- Works the limit switch that stops the charging motor of a circuit breaker's closing spring.
- The cam shaft is 36 across. Datum: its axis, with the spring charged and latched; the switch is straight below. A flat on the shaft, 17 from the axis, faces the front.
- The shaft turns clockwise, seen with the front to the left. It passes the spring's dead centre 8° before the latch.
- Switch: a roller 11 across and 4 wide on an upright plunger. Free, its top is 28 below the axis; it can be pressed in by 6. Its bracket adjusts by 2 up or down.
- The switch must change over between dead centre and latch, stay pressed while the spring waits, and be free for most of the turn.
- Indoors, 10,000 turns.
- 1,000 a year.

The switch should be free for most of the turn, so the cam is a disc of 28 radius, which just reaches the free roller. One lobe with a nose of 4 radius stands out by 4, within the 6 that the plunger allows.

Its place decides when the motor stops. I set the nose 5° short of the roller in the latched position. The plunger is then pressed in by 1.7 at dead centre and by 3.6 at the latch, and the bracket is adjusted so that the switch changes over between the two. As the nose has not yet passed, the switch stays pressed while the spring waits. Straight flanks lead the roller up and down.

The only load is the switch's plunger, so mild steel will do, laser-cut from 9.53 plate and blackened. That thickness leaves metal on both sides of an M5 set screw. The screw bears on the shaft's flat, which fixes the angle. The bore is 36.1, to slide on. A laser doesn't hold that clearance of 0.1 in plate this thick, so it cuts the hole to 35, and the bore is then machined to size.

The part in CadQuery (millimetres):

```python
"""Switch cam."""

from math import acos, atan2, cos, degrees, dist, radians, sin
import cadquery as cq


def polar(centre, radius, angle):
    return centre[0] + radius * cos(radians(angle)), centre[1] + radius * sin(radians(angle))


def heading(a, b):
    return degrees(atan2(b[1] - a[1], b[0] - a[0]))


O = (0, 0)
HEAVY = 9.53
SLIP = 0.1
CAM_SHAFT_D = 36
LOBE_BASE = 28
LOBE_NOSE = 4
LOBE_LAG = 5
LOBE = polar(O, LOBE_BASE, LOBE_LAG - 90)


def web(a, ra, b, rb):
    """Two round ends and the tangents between them."""
    way, spread = heading(a, b), degrees(acos((ra - rb) / dist(a, b)))
    return (
        cq.Workplane("XY")
        .moveTo(*polar(a, ra, way + spread))
        .threePointArc(polar(a, ra, way + 180), polar(a, ra, way - spread))
        .lineTo(*polar(b, rb, way - spread))
        .threePointArc(polar(b, rb, way), polar(b, rb, way + spread))
        .close()
    )


result = (
    web(O, LOBE_BASE, LOBE, LOBE_NOSE)
    .extrude(HEAVY / 2, both=True)
    .faces(">Z")
    .workplane(origin=(0, 0, 0))
    .hole(CAM_SHAFT_D + SLIP)
    .cut(cq.Workplane("YZ").circle(5 / 2).extrude(-CAM_SHAFT_D))
)
```
